Five times a year a drill slide needs a short post that carries a 3 mm thick, three-armed marker star 10 mm above the drill's clamp. One M3 screw runs from the star through the post into the clamp. A tracking camera reads the drill's direction from the star, so the star must not turn on the clamp and must return to the same angle after removal. The post's axis lies 8 mm from the clamp's end. Loads are only knocks by hand.

One screw alone would let the star turn, so the angle has to come from the post. Two 2 mm dowels pass right through it and stand out 2 mm at both ends. Star and clamp are thus clocked by the same pair of pins, with no error between two sets. With 0.03 mm of play in the mating holes, the angle stays within about 0.24° either way at each end, and so within 0.5° between star and clamp.

With the dowels opposite each other, the star would also fit turned by 180°, and the camera would then read the drill's direction reversed. One dowel therefore sits 20° round the 7.2 mm circle from that place, so that the star can be screwed on one way only: turned round, it still slips over the dowels, but its hole then lies 1.25 mm off the post's, and the screw can't pass. The designers of star and clamp are asked to place their holes to match: the one nearer the clamp's end stays, and the other moves 20° anticlockwise, seen from above the star.

The dowels are 14 mm long. At 16 mm they would end flush with the star's top, where the screw's head, 5.5 mm across, reaches 0.15 mm over them, and one that is slightly long would hold the head off the star.

The body is turned from stainless 303, which needs no coat: 11 mm across and 10 mm long, with a 3.4 mm hole for the screw. The dowels are pressed in on a 7.2 mm circle. That circle leaves the same wall, 0.9 mm, toward the screw hole and toward the outside. Their holes are drilled and reamed through in a jig.

The model, in build123d:

```python
"""Small post."""

import math
from functools import cache
from build123d import *

PIN_TIGHT = 0.02
LEAD = 0.3  # lead-in chamfer
CLEARANCE = {1.6: 1.8, 2: 2.4, 2.5: 2.9, 3: 3.4, 4: 4.5, 5: 5.5, 6: 6.6}
UP = (0, 0, 1)
CLAMP_Z = (45, 65)
STAR_PIN = 2
SMALL_POST_PINS = 7.2
SMALL_PIN_ANGLES = (90, 290)  # not opposite each other, so that the star can be screwed on one way only
SMALL_STAR_Z = 75
SMALL_POST_OD = 11


def polar(radius, angle):
    return radius * math.cos(math.radians(angle)), radius * math.sin(math.radians(angle))


def bolt_circle(diameter, angles, z, first=0, centre=(0, 0)):
    """Points on a circle; angles is their count or their list."""
    if isinstance(angles, int):
        angles = [first + k * 360 / angles for k in range(angles)]
    return [(centre[0] + polar(diameter / 2, a)[0], centre[1] + polar(diameter / 2, a)[1], z) for a in angles]


def revolved(corners, mode=Mode.ADD, plane=Plane.XY):
    """Revolves (radius, height) corners about the plane's normal."""
    with BuildSketch(Plane(plane.origin, x_dir=plane.x_dir, z_dir=-plane.y_dir)) as section:
        with BuildLine():
            Polyline(*corners, close=True)
        make_face()
    return revolve(section.sketch, Axis(plane.origin, plane.z_dir), mode=mode)


def chamfered(outside, inside=(), lead=LEAD):
    """The half section of a turned body. Steps are (diameter, from, to), cones add the diameter at their end; outer corners are chamfered."""
    def run(steps):
        return [p for d, a, b, *end in steps for p in (Vector(d / 2, a), Vector((end[0] if end else d) / 2, b))]
    line = run(outside) + run(inside or [(0, outside[0][1], outside[-1][2])])[::-1]
    line = [p for k, p in enumerate(line) if (p - line[k - 1]).length > 1e-6]
    corners = []
    for k, p in enumerate(line):
        before, after = p - line[k - 1], line[(k + 1) % len(line)] - p
        size = min(lead, 0.4 * before.length, 0.4 * after.length)
        if p.X > 0 and size > 0.15 and before.normalized().cross(after.normalized()).Z > 0.99:
            corners += [p - before.normalized() * size, p + after.normalized() * size]
        else:
            corners.append(p)
    return [(p.X, p.Y) for p in corners]


def turned(outside, inside=(), lead=LEAD):
    revolved(chamfered(outside, inside, lead))


def mouths(points, way):
    return Locations(*[Plane(p, z_dir=way).location for p in points])


def drilled(points, way, diameter, depth, mode=Mode.SUBTRACT):
    with mouths(points, way):
        Cylinder(diameter / 2, depth, align=(Align.CENTER, Align.CENTER, Align.MIN), mode=mode)


@cache
def make_small_post():
    with BuildPart() as post:
        turned([(SMALL_POST_OD, 0, SMALL_STAR_Z - CLAMP_Z[1])])
        drilled([(0, 0, 0)], UP, CLEARANCE[3], 20)
        drilled(bolt_circle(SMALL_POST_PINS, SMALL_PIN_ANGLES, 0), UP, STAR_PIN - PIN_TIGHT, 20)
    return post.part


def point(frame, p=(0, 0, 0)):
    return [round(v, 4) for v in (frame * Pos(*p)).position]


def run(body, frame, *corners):
    return [(body, Vector(point(frame, corner))) for corner in corners]


result = make_small_post()
```
